Four screws clamp a motor's body lengthwise: a rear shell, a stack of painted steel sheets and a front shield.
- From head seat to the first thread in the aluminium front shield: 170.5 mm. That thread is M5, 12 mm deep.
- Smallest hole on the way: 5.3 mm.
- Head seat: 10.5 mm across, 8.3 mm below the shell's rear face, which another piece covers. Driven from the rear.
- Clamping force: 4.5 kN each, kept while paint and sealant settle and the body warms by 80 K. 68 mm of the clamped length is aluminium.
- Yearly need: 80,000.

A length of 180 mm under the head puts 9.5 mm of the screw into the aluminium, 8.9 mm of it with full thread, about 1.8 diameters. I head the screw from 23MnB4 wire, roll the thread and harden to class 8.8. At 4.5 kN the thread carries 4,500 / 14.2 = 317 MPa, half of yield.

The shank stays at the wire's 4.5 mm, since rolling raises the thread to 5 mm from there. This also makes the screw springy: it stretches 0.23 mm, so a few hundredths of settling cost little force. Warming by 80 K adds about 0.05 mm, a fifth more load, which the steel can take.

The thread is 20 mm long. It must find its hole in the aluminium 170 mm down and out of sight. A square end, 5 mm across, would catch on the rim of that hole, which is about 4.2 mm wide inside its thread, or start crooked. So the end has a 45° chamfer down to 3.9 mm across, just under the thread's root; this takes about 0.6 mm of the 9.5 mm in the aluminium, which leaves enough. The head, 8.5 mm across and 5 mm high with a 4 mm hexagon socket, fits the seat and stays below the covering piece.

The part in build123d (millimetres):

```python
"""Tie screw."""

from build123d import *

BREAK = 0.5  # chamfer round the top of the head
TIE_D = 5
TIE_L = 180
TIE_LEAD = 0.55  # chamfer at the end, to just under the thread's root, so that it finds its hole unseen
TIE_HEAD_D, TIE_HEAD_H, TIE_KEY, TIE_SOCKET, TIE_SHANK_D, TIE_THREAD_L = 8.5, 5, 4, 2.75, 4.5, 20  # head to ISO 4762


def level(z):
    return Plane.XY.offset(z)


def half_section(points, rounds=()):
    """The half section (radius, Z) of a round piece; rounds: (corner's number, radius)."""
    with BuildSketch(Plane.XZ) as section:
        with BuildLine():
            Polyline(*points, close=True)
        make_face()
        for corner, radius in rounds:
            fillet(section.vertices().sort_by_distance((*points[corner], 0))[0], radius)
    return section.sketch


def tie_screw_head():
    """Half section from the axis to the shank."""
    head, shank = TIE_HEAD_D / 2, TIE_SHANK_D / 2
    return [(0, TIE_HEAD_H), (head - BREAK, TIE_HEAD_H), (head, TIE_HEAD_H - BREAK), (head, 0.2), (head - 0.2, 0), (shank + 0.25, 0), (shank, -0.25)]


shank, thread, start = TIE_SHANK_D / 2, TIE_D / 2, TIE_THREAD_L - TIE_L
with BuildPart() as screw:
    revolve(half_section([*tie_screw_head(), (shank, start), (thread, start), (thread, TIE_LEAD - TIE_L), (thread - TIE_LEAD, -TIE_L), (0, -TIE_L)]), Axis.Z)
    with BuildSketch(level(TIE_HEAD_H)):
        RegularPolygon(TIE_KEY / 2, 6, major_radius=False)
    extrude(amount=-TIE_SOCKET, mode=Mode.SUBTRACT)

result = screw.part
```
